Each of three fingers on a prosthetic hand hinges on a small block that slides into the palm. We need 120 a year. Datum: the hinge pin's centre; x to the fingertip, z out of the finger's back; mm.

- Palm pocket: 11.3 wide, z −6.15 to 5.15, reaching back to x −16; behind it a room 8 wide, z −5 to 4.5, runs on to x −26 for the cords and a screw's head; a 2.2 tapping screw enters along z at x −11.5, y −3.1.
- Finger: a fork with a gap of 8.6 on a 3 mm pin. It turns from straight to 89° closed, and its underside starts 6.7 ahead of the pin.
- Closing cord, 0.8 thick, pulling up to 87 N: 4.2 under the pin, arriving from behind and above at up to 35° off the axis.
- Second cord, 0.8 thick, 0.6 off the middle, at y −0.6: winds over the hinge on a radius of 3. It ends at this part, where it must be drawn taut and held.
- A knock of 15 N, 87 from the pin, bends the finger backward; this part must stop it.

Two cords, a bearing and a stop have to share an 11 mm square. PETG printed solid suits the curved cord ways, and the pin's hole is then drilled to 3.1 mm.

- **Hinge:** a tongue 8 mm wide with a barrel of 3.4 mm radius, 0.3 mm clear of the fork on each side. Below it the front slopes back at 48 degrees; with the finger's like face, that leaves room for 89 degrees.
- **Stop:** the front face above the pin. The knock is 15 × 87 = 1,305 N mm, and on a lever of about 4.4 mm it presses there with 300 N, roughly 22 MPa.
- **Closing cord:** a closed way 2.2 mm wide, with a lip of 2 mm radius at the front and a mouth flared on a 6 mm radius at the rear, so the cord never bends over an edge.
- **Second cord:** a groove round the barrel, with its floor at 2.6 mm so that the cord's middle runs at 3. A screw in the rear face clamps its end.

CAD program (CadQuery, mm):

```python
"""Knuckle block. Its front face above the pin is the knuckle's stop. The coupling cord runs in a groove of the barrel, and is drawn taut and clamped by a screw in the rear face."""

import math
import cadquery as cq

LEAD_IN = 0.5
TAP_PILOT = 1.9
BACK, BELLY = 5, 6
NOTCH = 48  # half of the V under each hinge
PIN, BARREL_R, CORD_Z, USED = 3, 3.4, -4.2, 45  # pin; radius of the barrel round it; height of the closing cord
HINGE_GAP = 0.3
PIN_PLAY = 0.1
LIP_R = 2
CORD_D = 0.8
LINE_WAY = 1.6
COUPLING_Y = -0.6
CLAMP_PILOT = 7
BLOCK_W, BLOCK_L, BLOCK_SCREW, BLOCK_CLAMP = 11, 16, (-11.5, -3.1), (1.7, 0.8)  # knuckle block; its screw's x, y; its clamp screw's y, z
CORD_WAY, BEND_R, MOUTH_TURN = 2.2, 6, 35  # the closing cord's way through the block: its bore, the radius of its bends, the flare of its mouth
TONGUE_W = 8
DRUM_R = 3  # on which a knuckle winds its coupling cord

RUN = BELLY * math.tan(math.radians(NOTCH))  # how far a notch's face runs along the belly
LIP_PATH = LIP_R + CORD_D / 2  # the radius of a cord's middle round a lip


def lip(turn):
    """A point x, z on the rounded lip behind the hinge, so far round from its crest."""
    used, turn = math.radians(USED), math.radians(turn)
    z = CORD_Z - LIP_PATH
    x = (z + LIP_R * math.cos(used)) * math.tan(math.radians(NOTCH)) - LIP_R * math.sin(used)
    return (x + LIP_R * math.sin(turn), z + LIP_R * math.cos(turn))


floor, flare = DRUM_R - CORD_D / 2, math.radians(MOUTH_TURN)

knuckle = (
    cq.Workplane("XZ", origin=(0, BLOCK_W / 2, 0))
    .polyline([(-BLOCK_L, -BELLY), (-RUN, -BELLY), (0, 0), (0, BACK), (-BLOCK_L, BACK)])
    .close()
    .extrude(BLOCK_W)
    .faces("<X")
    .edges()
    .chamfer(LEAD_IN)
)

# The barrel that turns on a pin
barrel = (
    cq.Workplane("XZ", origin=(0, TONGUE_W / 2, 0))
    .circle(BARREL_R)
    .extrude(TONGUE_W)
    .edges("%CIRCLE")
    .chamfer(HINGE_GAP)
)
recess = cq.Workplane("XZ", origin=(0, -TONGUE_W / 2, 0)).circle(BARREL_R + HINGE_GAP).extrude(BLOCK_W)
pin_hole = cq.Workplane("XZ", origin=(0, BLOCK_W, 0)).circle((PIN + PIN_PLAY) / 2).extrude(2 * BLOCK_W)
knuckle = knuckle.union(barrel).cut(recess).cut(recess.mirror("XZ")).cut(pin_hole)

screw = cq.Workplane("XY", origin=(0, 0, -BELLY)).pushPoints([BLOCK_SCREW]).circle(TAP_PILOT / 2).extrude(BELLY + BACK)
clamp = cq.Workplane("YZ", origin=(-BLOCK_L, 0, 0)).pushPoints([BLOCK_CLAMP]).circle(TAP_PILOT / 2).extrude(CLAMP_PILOT)
knuckle = knuckle.cut(screw).cut(clamp)

# The coupling cord's way, and its groove, which runs round the whole barrel and out into the notch
notch = math.radians(NOTCH)
groove = (
    cq.Workplane("XZ", origin=(0, COUPLING_Y + LINE_WAY / 2, 0))
    .moveTo(-BLOCK_L, floor)
    .lineTo(0, floor)
    .threePointArc((floor, 0), (-floor * math.sin(notch), -floor * math.cos(notch)))
    .lineTo(-RUN, -BELLY)
    .lineTo(BACK, -BELLY)
    .lineTo(BACK, BACK)
    .lineTo(0, BACK)
    .lineTo(0, floor + LINE_WAY)
    .lineTo(-BLOCK_L, floor + LINE_WAY)
    .close()
    .extrude(LINE_WAY)
)
knuckle = knuckle.cut(groove)

# The closing cord's way, with a lip at the front and a flared mouth at the rear: a side view, cut to a top view
crest, middle, end = (lip(turn) for turn in (0, (USED + 10) / 2, USED + 10))
top, half = CORD_Z + CORD_WAY - CORD_D / 2, CORD_WAY / 2
throat, rise = BEND_R * math.sin(flare) - BLOCK_L, BEND_R * (1 - math.cos(flare))
side_view = (
    cq.Workplane("XZ", origin=(0, BLOCK_W, 0))
    .moveTo(*crest)
    .threePointArc(middle, end)
    .lineTo(end[0], -BELLY - 1)
    .lineTo(-2.5, -BELLY - 1)
    .lineTo(-2.5, top)
    .lineTo(throat, top)
    .tangentArcPoint((-BLOCK_L, top + rise), relative=False)
    .lineTo(-BLOCK_L, crest[1])
    .close()
    .extrude(2 * BLOCK_W)
)
top_view = (
    cq.Workplane("XY")
    .lineTo(0, half)
    .lineTo(throat, half)
    .tangentArcPoint((-BLOCK_L, half + rise), relative=False)
    .lineTo(-BLOCK_L, 0)
    .mirrorX()
    .extrude(-BLOCK_W)
)
knuckle = knuckle.cut(side_view.intersect(top_view))

result = knuckle
```
